- Left-handed propeller for a small pool robot's thruster. It has to push both ways, though mostly ahead.
- Motor: 5 mN m at 5,000 rpm, on a plain round shaft of 2 mm that stands 10 mm out of the motor pod.
- Pod: its flat face is 22 mm across, with a rounded edge around it. A 0.5 mm washer goes between it and the propeller.
- Duct: 40 mm bore, concentric with the shaft, from 1 mm behind the pod's face to 14 mm beyond it. A 2.5 mm hole through its wall, 6 mm beyond the pod's face, lets in a key.
- Thrust wanted: somewhat over 1 N.
- Students change it with hand tools. Twenty a year.

The duct sets the diameter: 38 mm leaves 1 mm at each tip. With only 5 mN m to spend, two blades at a low pitch of 20 mm let the motor run near 5,000 rpm. That should give about 1.3 N, to be measured.

The blade sections are plain ellipses, the same fore and aft, so they also work astern. They are twisted for constant pitch and thin from about 2.2 mm at the hub to 1.5 at the tip.

The hub is 22 mm across to meet the pod's face without a step. That size also gives room for the fixing. A round shaft has no flat to drive on, so two M3 set screws in threaded inserts grip it from opposite sides and balance each other. They sit 6 mm from the pod's face, so each can be turned under the duct's hole and reached with a 1.5 mm hex key.

Sintered nylon needs no supports under the blades. A printed bore would run out, so it is drilled to 2.05 mm afterward in a jig that centres the hub. The model shows the bore finished; the file for the printer must leave it out, or the drill will follow the printed one.

The model, in CadQuery:

```python
"""Left propeller. z = 0 lies at the duct's mouth, and z runs toward the pod, whose face is at z = 14."""

from math import atan2, degrees, pi, radians, tan
import cadquery as cq

SIDES = (-1, 1)  # the hub's two opposite sides, along x
M3_CLEAR = 3.4
INSERT_D = 4
INSERT_HOLE = 5
DUCT_L = 15
PROP_D, PROP_PITCH, HUB_D, HUB_Z, HUB_END_Z, HUB_R = 38, 20, 22, 1, 13.3, 2.5
BLADE_Z, BLADE_ROWS = 7.5, [(8.5, 12, 2.4), (16.5, 15.5, 1.7), (20, 12, 1.4)]  # radius, chord, thickness
PROP_BORE = 2.05
PROP_BORE_Z = 3.5
SET_SCREW_Z = 8


def blind_hole(diameter, depth):
    """A drilled hole with its 118 degree point, from z = 0 down."""
    r = diameter / 2
    return (
        cq.Workplane("XZ")
        .polyline([(0, 0), (0, -depth - r / tan(radians(59))), (r, -depth), (r, 0)])
        .close()
        .revolve(360, (0, 0), (0, 1))
    )


def make_right_propeller():
    """Two blades of constant pitch on a hub that fairs into the pod; two set screws grip the shaft from opposite sides and balance each other."""
    sections = [
        cq.Workplane(cq.Plane(origin=(0, radius, BLADE_Z), xDir=(-1, 0, 0), normal=(0, 1, 0)))
        .ellipse(chord / 2, thick / 2, rotation_angle=degrees(atan2(PROP_PITCH, 2 * pi * radius)))
        .val()
        for radius, chord, thick in BLADE_ROWS
    ]
    blade = cq.Workplane(obj=cq.Solid.makeLoft(sections)).intersect(
        cq.Workplane("XY").circle(PROP_D / 2).extrude(DUCT_L)
    )
    propeller = (
        cq.Workplane("XY", origin=(0, 0, HUB_Z))
        .circle(HUB_D / 2)
        .extrude(HUB_END_Z - HUB_Z)
        .faces("<Z")
        .edges()
        .fillet(HUB_R)
        .union(blade)
        .union(blade.rotate((0, 0, 0), (0, 0, 1), 180))
        .cut(blind_hole(PROP_BORE, HUB_END_Z - PROP_BORE_Z).translate((0, 0, HUB_END_Z)))
    )
    # the inserts' pockets, and the set screws' way to the shaft
    propeller = propeller.cut(
        cq.Workplane("YZ", origin=(0, 0, SET_SCREW_Z)).circle(M3_CLEAR / 2).extrude(HUB_D / 2, both=True)
    )
    for e in SIDES:
        propeller = propeller.cut(
            cq.Workplane("YZ", origin=(e * HUB_D / 2, 0, SET_SCREW_Z)).circle(INSERT_D / 2).extrude(-e * INSERT_HOLE)
        )
    return propeller


result = make_right_propeller().mirror("XZ")
```
